Background: a finned computer stands in a trough on top of a drone. It needs a cover that also leads cooling air over its fins. Computer and fan are sealed units, so the cover may let water through but must not hold it.

Requirements, in mm from the aircraft's vertical axis (y toward the tail) and the trough's floor:
- Computer 60 × 90 × 36 high, centred at y = 2.
- Fan 40 × 40 × 10 at the tail end, blowing out, centred 32 up; M3 screws on a 32 square.
- Four M3 rivet nuts at (±41, −52) and (±41, 60), heads 0.8 proud; the screws are driven from above.
- Cable grommet, 18 across, at (0, 70).
- Room: x ±60, y −97 to 92. Nothing above 93, where a scanner looks over it.
- Yearly need: 120.

The air has to pass the fins, so its path decides the shape. It enters through a 44 × 5 mm opening at the foot of each flank, ahead of the middle. Behind these a 1.2 mm baffle crosses the housing and leaves only 1.5 mm round the computer. The fan at the tail end then draws over the fins, with some leakage under the foot and through the rear wells' drains.

Sintered PA12 makes baffle, screw wells and fan grille in one piece with 1.6 mm walls, which thin to 1.2 mm at the flanks' foot. A moulded cover would need side cores for its outward-leaning flanks and grille, which 120 a year don't justify.

The foot stands on the rivet nuts' heads, 0.8 mm above the floor, so rain drains out all round. The four screws sit at the bottom of 6.4 mm wells open at the roof, and a long driver reaches them. Rain falls in, and in closed wells it would stand about 60 mm deep on the screws' heads. So each well has a drain, 3 mm square, through its wall, level with its floor and facing the flank, and this water too leaves under the foot. The screw's button head is 1.65 mm high and leaves the drain's upper 1.35 mm clear. The roof slopes down to the nose and tail and peaks 85 mm up, 8 mm under the scanner's view.

The model, in CadQuery:

```python
"""Module housing. The trough's floor lies at z = 698."""

import math
import cadquery as cq

CLEAR = {3: 3.4, 4: 4.5, 5: 5.3, 6: 6.4}  # clearance holes
SIDES = (1, -1)


def four(x, y):
    return [(x, y), (-x, y), (-x, -y), (x, -y)]


GASKET_GAP = 0.8
CHANNEL_Z = 698
MODULE_WALL = 1.6
MODULE = [(-76, [(52, CHANNEL_Z), (57, 730), (45, 738), (22, 742)]), (-60, [(52, CHANNEL_Z), (59, 738), (45, 765), (24, 783)]),
          (52, [(52, CHANNEL_Z), (59, 738), (45, 763), (24, 779)]), (88, [(47, CHANNEL_Z), (51, 735), (41, 754), (21, 763)])]
MODULE_SCREWS = [(side * 41, y) for side in SIDES for y in (-52, 60)]
WELL_D, WELL_FLOOR, WELL_DRAIN = 6.4, 4, 3  # the drain is square
COMPUTER = (60, 90, 36)
FAN = 40
FAN_BORE = 37.4
FAN_PITCH = 16
FAN_Z = 730
BAFFLE_Y, BAFFLE_GAP, INLET_Y, INLET = 20, 1.5, -22, (44, 5)  # the fan draws air from the flanks' foot through the computer's fins


def both(half):
    """The outline that its right half gives."""
    return [*half, *[(-x, y) for x, y in half[::-1] if x]]


def sides(points):
    """Each side of an anticlockwise polygon: its inward normal and its distance from the origin."""
    normals = [cq.Vector(a[1] - b[1], b[0] - a[0], 0).normalized() for a, b in zip(points, [*points[1:], points[0]])]
    return [(n, n.dot(cq.Vector(p[0], p[1], 0))) for n, p in zip(normals, points)]


def inset(points, by):
    """The polygon with its sides moved inward."""
    lines = [(n, c + by) for n, c in sides(points)]
    return [((c * n.y - d * m.y) / m.cross(n).z, (d * m.x - c * n.x) / m.cross(n).z) for (m, c), (n, d) in zip([lines[-1], *lines], lines)]


def rounded(plane, points, radii):
    """A polygon with round corners, as a wire on the workplane."""
    corners = [cq.Vector(x, y, 0) for x, y in points]
    outline = plane
    for k, (b, r) in enumerate(zip(corners, radii)):
        u, v = (corners[k - 1] - b).normalized(), (corners[(k + 1) % len(corners)] - b).normalized()
        half = math.acos(u.dot(v)) / 2
        start, end = b + u * (r / math.tan(half)), b + v * (r / math.tan(half))
        middle = b + (u + v).normalized() * (r / math.sin(half) - r)
        outline = outline.lineTo(start.x, start.y) if k else outline.moveTo(start.x, start.y)
        outline = outline.threePointArc((middle.x, middle.y), (end.x, end.y))
    return outline.close().val()


def across(y, z=0):
    """The workplane square to y, with x to the right and z up."""
    return cq.Workplane("XZ", origin=(0, y, z))


def module_body(wall):
    sections = []
    for k, (y, half) in enumerate(MODULE):
        (foot, z), *rest = half
        outline = both([(foot, z - 2 * wall - 3), *rest])
        sections.append(rounded(across(y + wall * (1, 0.7, -0.2, -1)[k]), inset(outline, wall), [r - wall for r in (2.5, 4, 8, 10, 10, 8, 4, 2.5)]))
    return cq.Workplane(obj=cq.Solid.makeLoft(sections, True))


# the baffle over the computer
baffle = (
    across(BAFFLE_Y, CHANNEL_Z)
    .rect(140, 180)
    .rect(COMPUTER[0] + 2 * BAFFLE_GAP, 2 * (COMPUTER[2] + BAFFLE_GAP))
    .extrude(1.2)
)
wells = (
    cq.Workplane("XY", origin=(0, 0, CHANNEL_Z))
    .pushPoints(MODULE_SCREWS)
    .circle(WELL_D / 2 + 1.4)
    .extrude(90)
    .union(baffle)
    .intersect(module_body(MODULE_WALL / 2))
)

housing = module_body(0).cut(module_body(MODULE_WALL)).union(wells)

# it stands on the rivet nuts' heads: air enters and rain leaves beneath
housing = housing.cut(cq.Workplane("XY", origin=(0, 0, CHANNEL_Z + GASKET_GAP)).rect(300, 300).extrude(-30))

well_floor = cq.Workplane("XY", origin=(0, 0, CHANNEL_Z + WELL_FLOOR))
housing = housing.cut(well_floor.pushPoints(MODULE_SCREWS).circle(WELL_D / 2).extrude(90))
housing = housing.cut(well_floor.pushPoints(MODULE_SCREWS).circle(CLEAR[3] / 2).extrude(-WELL_FLOOR))

# the wells' drains, toward the flanks
housing = housing.cut(
    well_floor
    .pushPoints([(x + math.copysign(WELL_D / 2, x), y) for x, y in MODULE_SCREWS])
    .rect(WELL_D, WELL_DRAIN)
    .extrude(WELL_DRAIN)
)

# air inlets, down in the trough
housing = housing.cut(
    cq.Workplane("XY", origin=(0, INLET_Y, CHANNEL_Z)).rect(140, INLET[0]).extrude(INLET[1] + GASKET_GAP)
)

# the fan's grille and screws
fan = across(MODULE[-1][0], FAN_Z)
grille = fan.rarray(1, 5, 1, 7).rect(FAN, 3.5).extrude(4).intersect(fan.circle(FAN_BORE / 2).extrude(4))
fan_screws = across(MODULE[-1][0], FAN_Z).pushPoints(four(FAN_PITCH, FAN_PITCH)).circle(CLEAR[3] / 2).extrude(4)
housing = housing.cut(grille).cut(fan_screws)

result = housing
```
